Close the ends of a small mower's hood. The hood is a folded 3 mm aluminium sheet, open at both sides. Measured forward from the blade's axis, its rear wall is at -175 mm and its front wall at +175 mm. Above the ground, the top is at 114 mm, the rear edge at 45 mm and the front edge at 30 mm. The blade turns at 50 to 90 mm height, its tips 25 mm inside your part.

A skid outside each end carries the deck on two M6 bolts, at +45 mm forward and 30 mm up, and at +153 mm and 45 mm. Its limit switch has two M4 screws at +98 and +118 mm, 98 mm up. Stay at least 10 mm off the ground. One skid may take 270 N on a bump. Wet grass and thrown stones are normal. Ten a year.

Stones leave the blade sideways, so this plate should reach well below it. Its lower edge is 12 mm above the ground from the blade's axis to 120 mm ahead of it. From there it rises to meet the hood's edges, 45 mm up at the rear and 30 mm at the front, so the ends join without a step.

The material is 3 mm 5052, like the hood, because the two are welded all along their seam. It also stands wet grass. The corners are rounded to 4 mm.

Two 6.6 mm holes take the skid's bolts. Even with 270 N on one M6 bolt, the pressure is 270 / (6 × 3) = 15 MPa. Two 5.4 mm holes take press-in M4 nuts for the switch, so nobody has to hold a nut beside the blade. The plate is flat and laser-cut, and both ends use the same one.

The model, in build123d:

```python
"""Mower side. Closes one end of the hood, welded all along; x forward, y up from the ground. The blade's axis is at x = 570"""

from build123d import *

CLEAR = {3: 3.4, 4: 4.5, 5: 5.5, 6: 6.6, 8: 9, 10: 11}
CLINCH = {3: (4.2, 6.3, 1.5), 4: (5.4, 7.9, 2), 5: (6.4, 8.7, 2), 6: (8.7, 11, 4)}  # hole, body, height
MOWER_Y, HOOD_HALF, HOOD_TOP, HOOD_T, HOOD_R = 570, 175, 114, 3, 4
HOOD_REAR, HOOD_FRONT, REAR_EDGE, FRONT_EDGE, SIDE_EDGE, SIDE_FLAT = MOWER_Y - HOOD_HALF, MOWER_Y + HOOD_HALF, 45, 30, 12, (570, 690)
SKID_PIVOT = (723, 45)
SKID_GUIDE = (615, 30)
SKID_BOLTS = [SKID_GUIDE, SKID_PIVOT]
SKID_SWITCH_Y = 678
SKID_SWITCH_SCREWS = [(SKID_SWITCH_Y + d, 98) for d in (-10, 10)]
CUT = Mode.SUBTRACT

with BuildPart() as side:
    with BuildSketch() as plate:
        Polygon((HOOD_REAR, REAR_EDGE), *[(y, SIDE_EDGE) for y in SIDE_FLAT], (HOOD_FRONT, FRONT_EDGE), (HOOD_FRONT, HOOD_TOP), (HOOD_REAR, HOOD_TOP), align=None)
        fillet(plate.vertices(), HOOD_R)
        with Locations(*SKID_BOLTS):
            Circle(CLEAR[6] / 2, mode=CUT)
        with Locations(*SKID_SWITCH_SCREWS):
            Circle(CLINCH[4][0] / 2, mode=CUT)
    extrude(amount=HOOD_T)

result = side.part
```
